Four shells per bathroom scale, 400,000 a year, hide the bearings under the glass. They are seen from above and the side among bright metal, and carry no load.

Datum: post axis, z = 0 at the underside of a 26 mm disc, 2 mm thick, bonded to the glass; x points along the lever.

- A 16 mm boss runs from the disc to z = −2, where a steel bracket is clamped against it. The shell's top is held between disc and bracket.
- The bracket and its bearings reach 18.3 mm from the axis and down to z = −17.5. Its top is 1.5 mm thick, with a 3 mm hole at x = −11.5 to key the shell.
- The lever, 2 mm thick with its top at z = −10, leaves toward +x and rocks slightly. The platform is lowered over it.
- The bearing plate's ears, at x = 9.4 to 10.9, must not slide inboard. They stand out beyond the bracket's sides (y = ±9.75) to y = ±13.3, and their slots reach down to z = −14.5.
- Beyond 15 mm from the axis, fixed parts begin at z = −28.5; the platform sinks 0.85 mm.

Damp air.

A moulded cup suits a cover with no load at this volume. I choose plating-grade ABS and chrome it to match the metal around it.

The cup is 41.5 mm across at the top and 25 mm deep, which hides the bracket and stays 2.6 mm off the fixed parts when the platform sinks. Its sides flare by 2 degrees for the mould. The side walls are about 1.8 mm, and the inside clears the bracket's corners.

The top is 2 mm thick, equal to the boss's length, with a 16.4 mm hole. The nut's force therefore runs through metal and not through plastic.

A slot, open at the bottom so the shell can be lowered over the lever, ends 2 mm above it. A 2.8 mm peg enters the bracket's hole. Two ribs reach down to z = −14.5 just inboard of the bearing plate's ears and shut their way out.

Seen through the glass, a raised five-pointed star frames the disc. It is 1.7 mm high, so it stays 0.3 mm off the glass, and its points are cored from below.

The part in FreeCAD (millimetres):

```python
"""Post shell. The disc's seat lies on z = 0, and the lever leaves toward +x."""

from math import cos, hypot, radians, tan
import FreeCAD as App
import Part
from FreeCAD import Vector

GLASS_Z = 57
POST_Y = 117
LEVER_ANGLE = 25
COS = cos(radians(LEVER_ANGLE))
RATIO = 12  # load on the glass to force on the main spring
KNIFE_Z, FULCRUM_U = 38, -12  # all eight knife edges lie in one plane
SPRING_Y = -113
FULCRUM_Y = POST_Y - FULCRUM_U * COS
REACH = FULCRUM_Y - SPRING_Y
LOAD_ARM = REACH / RATIO / COS
LOAD_U = FULCRUM_U + LOAD_ARM
LEVER_TOP = 7
DISC_D = 26
DISC_T = 2
BOSS_D = 16
SHELL_D, SHELL_Z, SHELL_WALL, SHELL_DRAFT, STAR_H, STAR_POINTS = 41.5, 30, 2, 2, 1.7, 5
CEILING_Z = GLASS_Z - DISC_T - SHELL_WALL
BRACKET_T = 1.5
BRACKET_W = 19.5
DOWEL_U = -11.5
DOWEL_D = 3
EAR_Z = 46.5
EAR_H = 3
POCKET_W = 2

SHELL_H = GLASS_Z - DISC_T - SHELL_Z


def polygon_face(points):
    return Part.Face(Part.makePolygon(points + points[:1]))


def circular_edges(shape, radius):
    return [
        e for e in shape.Edges
        if isinstance(e.Curve, Part.Circle) and abs(e.Curve.Radius - radius) < 1e-6
    ]


def polar(radius, angle, z=0):
    return App.Rotation(Vector(0, 0, 1), angle).multVec(Vector(radius, 0, z))


r, w, flare = SHELL_D / 2, SHELL_WALL, SHELL_H * tan(radians(SHELL_DRAFT))
shell = polygon_face([
    Vector(BOSS_D / 2 + 0.2, 0, 0),
    Vector(r, 0, 0),
    Vector(r + flare, 0, -SHELL_H),
    Vector(r + flare - 1.8, 0, -SHELL_H),
    Vector(r - 1.75, 0, -w),
    Vector(BOSS_D / 2 + 0.2, 0, -w),
]).revolve(Vector(0, 0, 0), Vector(0, 0, 1), 360)
shell = shell.makeFillet(0.5, circular_edges(shell, r - 1.75))  # inside, under the ceiling
shell = shell.makeFillet(1.2, circular_edges(shell, r))  # outside, around the top

# a five-pointed star frames the disc
inset = STAR_H * tan(radians(15))
star = Part.makeCone(r - 1.3, r - 1.3 - inset, STAR_H)
for i in range(STAR_POINTS):
    star = star.cut(Part.makeCone(18, 18 + inset, STAR_H, polar(33.5, i * 360 / STAR_POINTS)))
disc = Part.makeCylinder(DISC_D / 2 + 0.3, STAR_H)
shell = shell.fuse(star.cut(disc)).removeSplitter()

slot_top = KNIFE_Z + LEVER_TOP + 2 - SHELL_Z - SHELL_H
slot = polygon_face([
    Vector(0, 3.2, -SHELL_H),
    Vector(0, 2.5, slot_top),
    Vector(0, -2.5, slot_top),
    Vector(0, -3.2, -SHELL_H),
]).extrude(Vector(SHELL_D, 0, 0))
slot = slot.makeFillet(1.5, [
    e for e in slot.Edges
    if e.BoundBox.XLength > 1 and e.BoundBox.ZMax > slot_top - 0.1
])
shell = shell.cut(slot)

# cores under the points
for i in range(STAR_POINTS):
    angle = (180 + i * 360) / STAR_POINTS
    shell = shell.cut(Part.makeCone(2.2, 1.6, STAR_H, polar(16.3, angle, -w)))

# keys the bracket
dowel = Part.makeCylinder(
    DOWEL_D / 2 - 0.1, BRACKET_T, Vector(DOWEL_U, 0, -w - BRACKET_T)
)
shell = shell.fuse(dowel)

# two ribs shut the bracket's entry slots behind the bearing plate's ears
origin = Vector(LOAD_U + POCKET_W / 2 - 0.1, BRACKET_W / 2 + 0.3, STAR_H - w)
rib_z = EAR_Z - 2 * EAR_H - CEILING_Z - STAR_H
inset = -rib_z * tan(radians(0.6))
slant = hypot(1.1, 1.8)
top = [
    origin,
    origin + Vector(6.1, 0, 0),
    origin + Vector(5, 1.8, 0),
    origin + Vector(0, 1.8, 0),
]
bottom = [
    origin + Vector(inset, inset, rib_z),
    origin + Vector(6.1 - inset * (slant + 1.1) / 1.8, inset, rib_z),
    origin + Vector(5 - inset * (slant - 1.1) / 1.8, 1.8 - inset, rib_z),
    origin + Vector(inset, 1.8 - inset, rib_z),
]
faces = [polygon_face(top), polygon_face(bottom)]
for i in range(4):
    faces.append(polygon_face([top[i - 1], top[i], bottom[i], bottom[i - 1]]))
rib = Part.Solid(Part.Shell(faces))
shell = shell.fuse(rib).fuse(rib.mirror(Vector(0, 0, 0), Vector(0, 1, 0)))

result = shell.removeSplitter()
Part.show(result)
```
